- Keeps dust and fingers out of the open top of a hinge on a moving sculpture, and tidies the joint behind it as seen from above.
- Datum: the hinge axis, at the top face of its bearing housing. The housing is 76 mm across with a 57 mm opening.
- The housing has three M4 holes on a radius of 33 mm: one straight ahead, the others 120° to each side.
- Behind the housing runs a 34 mm tube, its top 2 mm below the face. The cover should hide it and its weld to at least 110 mm behind the axis.
- A post 34 mm across, centred 75 mm behind the axis, stands 12 mm above the face. Welding may put it 1 mm out of place.
- No load but its own weight; it tilts with the arm.
- Quantity: one a year.

Nothing loads this cover, so it stays a flat plate, cut from 3 mm S355 and painted like the frame. It needs no bends, because the housing's face is flat and the tube behind lies below it.

The front is a half circle of 38 mm radius that follows the housing's rim. From there the sides taper to a tail 56 mm wide, 130 mm behind the axis, which covers the tube and its weld. The tail's corners are rounded by 6 mm, as people handle it.

The post passes through a 38 mm hole. That leaves 2 mm all round, twice the expected welding error, so the plate drops on without filing.

Three 4.5 mm holes take the M4 screws. The middle is left solid over the bearing's opening.

CAD program (FreeCAD, mm):

```python
"""Swing cover."""

import math

import FreeCAD as App
import Part
from FreeCAD import Vector

SPAR = (34, 4)
COVER_L, COVER_TAIL, COVER_T, COVER_SCREW_R, COVER_SCREWS = 130, 56, 3, 33, 3  # the plate over the swing hinge
HOUSING_D = 76
SWING_REACH = 75  # reach of the necks that carry the housings
CLEARANCE = {3: 3.4, 4: 4.5, 5: 5.5, 6: 6.6, 8: 9, 10: 11}


def polar(r, angle, z=0.0):
    return Vector(r * math.cos(math.radians(angle)), r * math.sin(math.radians(angle)), z)


def cover_screws():
    return [polar(COVER_SCREW_R, 360 * k / COVER_SCREWS, -1) for k in range(COVER_SCREWS)]


def swing_cover():
    """It runs back over the neck, and the post's end stands through it."""
    r = HOUSING_D / 2
    nose = Part.Arc(Vector(0, -r, 0), Vector(r, 0, 0), Vector(0, r, 0)).toShape()
    tail = Part.makePolygon([
        Vector(0, r, 0),
        Vector(-COVER_L, COVER_TAIL / 2, 0),
        Vector(-COVER_L, -COVER_TAIL / 2, 0),
        Vector(0, -r, 0),
    ])
    plate = Part.Face(Part.Wire([nose] + tail.Edges)).extrude(Vector(0, 0, COVER_T))

    # upright edges at the tail's end
    corners = [e for e in plate.Edges
               if abs(e.CenterOfMass.x + COVER_L) < 0.01 and abs(e.CenterOfMass.z - COVER_T / 2) < 0.01]
    plate = plate.makeFillet(6, corners)

    holes = [Part.makeCylinder(SPAR[0] / 2 + 2, COVER_T + 2, Vector(-SWING_REACH, 0, -1))]
    holes += [Part.makeCylinder(CLEARANCE[4] / 2, COVER_T + 2, at) for at in cover_screws()]
    return plate.cut(holes)


result = swing_cover()
Part.show(result)
```
